Laboratories put probes on this small test plate to measure leakage between metal conductors on its top face. The plate itself must add none.

The metal pattern has an outer line of 12.5 x 21.5 mm, centred, and needs at least 0.6 mm of bare margin to the cut edge. The customers' probe fixture has a nest of 14.1 x 23.1 mm. Plates come from standard 100 mm wafers, 0.525 mm thick, twelve from each, so we need 120,000 a year.

The back sticks to dicing tape while the plates are cut. Ultraviolet light then weakens the adhesive, and each plate is pushed up from below and lifted by a vacuum tip. Cut size can vary by 0.05 mm.

Quartz glass insulates through its whole thickness. Oxidised silicon would depend on a thin oxide, where one pinhole under the metal adds a leakage path. 

The plate is 14 x 23 mm. That leaves a 0.75 mm margin round the pattern, and at 0.05 mm oversize it still enters the 14.1 x 23.1 mm nest. It keeps the wafer's full 0.525 mm thickness, so it needs no thinning.

A diamond saw cuts the plates from the polished wafer while they lie on the tape. Straight cuts right across free a whole row at a time, which is why the outline is a plain rectangle with square corners. The flat top and back suit the vacuum tip and the tape.

The model, in CadQuery:

```python
"""Die."""

import cadquery as cq

WAFER_T = 0.525
DIE_W, DIE_L = 14, 23

result = cq.Workplane("XY").rect(DIE_W, DIE_L).extrude(WAFER_T)
```
